Leads climb to a robot's camera head in an open channel in the back of an upright metal link, and need a lid that keeps water out and comes off for repair. Take the middle of the link's back, at its lower edge, as datum, with y upward. The back is 28 mm wide and 51.5 high, with a round top of 14 mm radius. The channel is 10 mm wide and begins at y 2. It ends in a recess 20.5 mm across, centred at y 37.5, where a nut lies below the surface. M2 threads, 5 mm deep, are at x ±10, y 8 and y 28. Yearly need: 300.

Nothing rises above the link's back, so a flat lid is enough. I mill it from 6061 plate, 1.9 mm thick and 26 × 49.5 mm. That is 1 mm smaller all round than the link, so its edge can't overhang and catch, and the step takes a fillet of sealant. The top follows the link with a 13 mm radius, and the lower corners have 2 mm.

Four 2.4 mm holes take M2 screws, which find 4 mm of thread with a length of 6. They sit near and below the middle because the recess leaves the link only 3.75 mm of wall on each side, too little for a thread. The plate's stiffness holds the top down.

Beside the recess the lid bears on 2.75 mm of land. Below the channel only 1 mm remains, so the sealant there has to be laid with care.

The model, in CadQuery:

```python
"""Link cover. The origin lies 30 mm below the brief's datum, so the link's lower edge is at y 30. The link's back is at z 0, and z points away from it."""

import cadquery as cq

PAN_Z = 170.5
TILT_Z = 238
LINK_COVER_SCREWS = [(-10, 38), (10, 38), (-10, 58), (10, 58)]
CLEARANCE = {1.6: 1.8, 2: 2.4, 2.5: 2.9, 3: 3.4, 4: 4.5, 5: 5.5}

z = TILT_Z - PAN_Z
cover = (
    cq.Workplane("XY")
    .moveTo(-13, 31)
    .lineTo(13, 31)
    .lineTo(13, z)
    .threePointArc((0, z + 13), (-13, z))
    .close()
    .extrude(1.9)
    .edges("|Z")
    .edges("<Y")
    .fillet(2)
    .faces(">Z")
    .workplane(origin=(0, 0, 0))
    .pushPoints(LINK_COVER_SCREWS)
    .hole(CLEARANCE[2])
)

result = cover
```
